A robot vacuum's wheel drive needs its middle reduction of 4 to 1, on a fixed 2 mm steel pin between a housing floor at z = 2.0 mm and a cover at z = 12.0 mm, greased for life. It is driven by an acetal pinion of module 0.6 with 12 teeth and a shift of +0.3, 18.0 mm away at z = 5.7 to 11.1, below which a ring of 11.4 mm radius turns at z = 2.7 to 5.7; it drives an acetal wheel of module 0.7 with 46 teeth and a shift of -0.3, 20.3 mm away at z = 2.6 to 6.8, whose shaft above that is 7.4 mm thick. Round that shaft the cover has a boss of 10.4 mm diameter that reaches down to z = 10.0, and along its edge a lip, 14.3 mm from the pin at the nearest, that reaches down to z = 11.2. With the road wheel at its peak of 0.45 N m, the driven mesh carries 28 N; two drives per robot make 60,000 a year.

The 28 N mesh settles this gear. Its pinion has 12 teeth of module 0.7, shifted by +0.3 to avoid undercut roots. Over the mate's 4.2 mm of width the tooth sees 28 / (4.2 × 0.7 × 0.3) = 32 MPa. PA6 takes that as a short peak, and it pairs well with the acetal on both sides.

The large ring has 48 teeth of module 0.6 and a shift of -0.3. It sits above the pinion, at z = 7.3 to 10.7, so it passes over the driven wheel with 0.5 mm to spare and clears that wheel's shaft by 1.8 mm. The cover's boss round the shaft is closer: 20.3 - 14.8 - 5.2 leaves the ring 0.3 mm. The pinion clears the ring below the driver by 1.5 mm.

A solid disc 3.4 mm thick would shrink unevenly. A recess of 23 mm leaves a 2 mm web and a rim of about 2 mm under the teeth, so the moulded teeth stay round. The hub takes the end play: 0.15 mm below, 0.4 mm above at the gate's end. With the hub up against the cover, the ring's top is at z = 11.1, still 0.1 mm under the cover's lip.

The model, in CadQuery:

```python
"""Second gear."""

from math import acos, cos, degrees, pi, radians, sin, tan
import cadquery as cq

THIN = 2.0
GATE_ROOM = 0.4  # end play at that end of a gear's hub which bears the gate's scar
WHEEL_STAGES = [(0.5, 12, 44), (0.6, 12, 48), (0.7, 12, 46)]  # module, pinion, wheel
SHIFT = 0.3  # on pinions of 12 teeth, and taken off their wheels
ARM_DEPTH = 12
PIN_D = 2


def polar(r, angle):
    return (r * cos(radians(angle)), r * sin(radians(angle)))


def disc(d, z=0):
    return cq.Workplane("XY", origin=(0, 0, z)).circle(d / 2)


def teeth(module, count, z, shift=0, gap_first=False):
    """Involute teeth of 20 degrees with backlash for mouldings; a tooth, or a gap, points along +x."""
    pitch_r, pressure = module * count / 2, radians(20)
    base_r, tip_r, root_r = pitch_r * cos(pressure), pitch_r + module * (1 + shift), pitch_r - module * (1.25 - shift)
    start_r = max(base_r, root_r)

    def half(r):
        roll = acos(min(1, base_r / r))
        return degrees((pi / 2 + 2 * shift * tan(pressure) - 0.1) / count + tan(pressure) - pressure - tan(roll) + roll)

    flank = (start_r, (start_r + tip_r) / 2, tip_r)
    first = 0.5 * gap_first * 360 / count
    outline = cq.Workplane("XY", origin=(0, 0, z)).moveTo(*polar(start_r, first - half(start_r)))
    for k in range(count):
        a = first + k * 360 / count
        rise, fall = ([polar(r, a + s * half(r)) for r in flank] for s in (-1, 1))
        outline = outline.threePointArc(rise[1], rise[2]).lineTo(*fall[2]).threePointArc(fall[1], fall[0])
        b = a + 360 / count - half(start_r)
        if root_r < start_r:
            outline = outline.lineTo(*polar(root_r, a + half(start_r))).lineTo(*polar(root_r, b))
        if k < count - 1:
            outline = outline.lineTo(*polar(start_r, b))
    return outline.close()


(m2, _, wheel), (m3, pinion, _) = WHEEL_STAGES[1:]
result = (
    teeth(m2, wheel, 7.3, -SHIFT, True)
    .extrude(3.4)
    .cut(disc(23, 10.7).extrude(-1.4))
    .union(teeth(m3, pinion, 2.4, SHIFT).extrude(4.9))
    .union(disc(5, THIN + 0.15).extrude(ARM_DEPTH - GATE_ROOM - THIN - 0.15))
    .cut(disc(PIN_D + 0.1).extrude(ARM_DEPTH))
)
```
